The user turns a cordless mouse on and off from below with this piece, which works a small slide switch inside. Heights are from the outside of the sole. The floor is 1.6 mm thick and has a slot 4.4 mm wide and 6.9 mm long. A circuit board lies 5.6 mm up. From it hangs the switch's knob, 1.3 mm wide along the slot, between 4.3 and 5.3 mm up; it comes in from one side and ends 0.75 mm past the slot's centre line. The switch's case hangs on that side, from 4 mm up to the board, and ends 0.75 mm short of the line. The knob moves 1.5 mm, evenly about the slot's middle, and its own detent holds both ends. Nothing may stick out of the sole, and crumbs should stay out in either position. 200,000 a year.

Trapped between floor and board, the slider needs no fastening. It is a small ABS moulding, matt black.

A plate of 7 x 11 mm and 1.2 mm thick lies on the floor. It overlaps the slot by at least 1.3 mm on every side at both ends of the travel, so the slot is always covered. A nub of 4 x 5 mm fills the floor's thickness and ends flush with the sole. It has 0.2 mm to spare at each end of the slot, so the switch, not the slot, ends the stroke. A groove 1.2 mm wide and 0.9 mm deep across the nub takes a fingernail.

Two prongs rise from the plate, 1.4 mm apart at the root and slightly more at the knob, which they carry along with little play. They stop 0.2 mm under the board, so the slider can't lift out of the slot, and the floor keeps it from dropping off the knob.

The model, in OpenSCAD:

```openscad
// Power slider. Z = 0 lies 0.8 mm below the outside of the sole.

$fn = 96;

DRAFT = 1;
PLAY = 0.2;
RIB = 1.2;
SOLE = 0.8;
FLOOR = 2.4;  // inside of the floor
BOARD_Z = 6.4;
SLIDER = [7, 11];
NUB = [4, 5];
eps = 0.01;

// block with rounded upright edges, narrowing upwards by the draft angle
module rounded_block(size, r, h, draft = 0) {
    hull()
        for (x = [-1, 1], y = [-1, 1])
            translate([x * (size[0] / 2 - r), y * (size[1] / 2 - r), 0])
                cylinder(h = h, r1 = r, r2 = r - h * tan(draft));
}

// block with sharp edges, narrowing upwards by the draft angle
module drafted_block(size, h, draft = DRAFT) {
    inset = 2 * h * tan(draft);
    linear_extrude(height = h, scale = [1 - inset / size[0], 1 - inset / size[1]])
        square(size, center = true);
}

module slider() {
    translate([0, 0, FLOOR])
        rounded_block(SLIDER, 1, RIB, DRAFT);
}

module nub() {
    translate([0, 0, SOLE])
        rounded_block(NUB, 0.5, FLOOR - SOLE + eps);
}

// groove for a fingernail
module groove() {
    translate([0, 0, SOLE - eps])
        drafted_block([SLIDER[0], RIB], 0.9 + eps);
}

// fork for the switch's knob
module fork() {
    for (y = [-1.6, 1.6])
        translate([1, y, FLOOR])
            drafted_block([3, 1.8], BOARD_Z - FLOOR - PLAY);
}

union() {
    difference() {
        union() {
            slider();
            nub();
        }
        groove();
    }
    fork();
}
```
